Forty times a year, a V-mount camera pack of 0.6 kg, 88 mm long, 126 high and 44 thick, must be held upright on the tray of a wheelchair drive unit, indoors and on dry paving. Measured from the tray and from the middle of the pack's length, the dock behind the pack has M4 threads at ±28, at heights of 58 and 120, and its lead leaves at the middle at 58 through a grommet made for a 12 mm hole in a 4 mm panel; the dock's contact block hangs down to 6 mm above the tray, and the tray takes two M5 bolts at ±30, 22 mm out from the dock's mounting face. Someone may pull the top of the pack sideways, 138 mm up, with 100 N.

One bend makes a wall for the dock and a foot for the tray, so this is a laser-cut angle. I choose 5052-H32 because it takes a 5 mm inside radius at 4 mm thickness, where 6061-T6 tends to crack.

The pull decides the thickness. Just above the bend it makes 100 N × 129 mm = 12.9 N m. Over 88 mm of width that is 55 MPa at 4 mm, but about 220 MPa at 2 mm, which would yield. Across the foot's bolt holes it rises to about 66 MPa. The grommet wants 4 mm too.

The foot points out under the pack, 35 mm from the wall's back, so it takes no room behind the dock. It lies 2 mm below the contact block, and its bolts stand either side of that block. The wall is 137 mm high, enough to go past the upper dock screws. Its free corners are rounded to 2 mm, and the piece is anodised.

The model, in build123d:

```python
"""Battery upright. The wall's back is x = 0 and the dock's mounting face x = 4; the foot points to +x, under the battery."""

from build123d import *

SIDES = (-1, 1)  # left, right
CLEAR = {3: 3.4, 4: 4.5, 5: 5.5, 6: 6.6, 8: 8.5}  # clearance holes


def both_sides(points):
    return [(side * x, y) for side in SIDES for x, y in points]


PACK_L = 88
UPRIGHT_T = 4
UPRIGHT_H = 137
UPRIGHT_FOOT = 35
UPRIGHT_BEND = 5
FOOT_HOLES = [(26, -30), (26, 30)]  # from the wall's back
DOCK_SCREWS = both_sides([(28, 58), (28, 120)])  # (along, above the tray)
WIRE_HOLE_D, WIRE_HOLE_H = 12, 58


def contour(corners, plane=Plane.XY):
    """A flat shape from its corners, each rounded with its own radius."""
    with BuildSketch(plane) as shape:
        Polygon(*[corner[:2] for corner in corners], align=None)
        for x, y, radius in corners:
            if radius:
                fillet(shape.vertices().sort_by_distance((x, y, 0))[0], radius)
    return shape.sketch


section = [(0, 0, UPRIGHT_BEND + UPRIGHT_T), (UPRIGHT_FOOT, 0, 0), (UPRIGHT_FOOT, UPRIGHT_T, 0), (UPRIGHT_T, UPRIGHT_T, UPRIGHT_BEND),
           (UPRIGHT_T, UPRIGHT_H, 0), (0, UPRIGHT_H, 0)]
with BuildPart() as upright:
    extrude(contour(section, Plane.XZ), amount=PACK_L / 2, both=True)
    fillet(upright.edges().filter_by(Axis.X).group_by(Axis.Z)[-1] + upright.edges().filter_by(Axis.Z).group_by(Axis.X)[-1], 2)
    with Locations(*FOOT_HOLES):
        Cylinder(CLEAR[5] / 2, 4 * UPRIGHT_T, mode=Mode.SUBTRACT)
    with BuildSketch(Plane.YZ):
        with Locations(*DOCK_SCREWS):
            Circle(CLEAR[4] / 2)
        with Locations((0, WIRE_HOLE_H)):
            Circle(WIRE_HOLE_D / 2)
    extrude(amount=UPRIGHT_T, mode=Mode.SUBTRACT)

result = upright.part
```
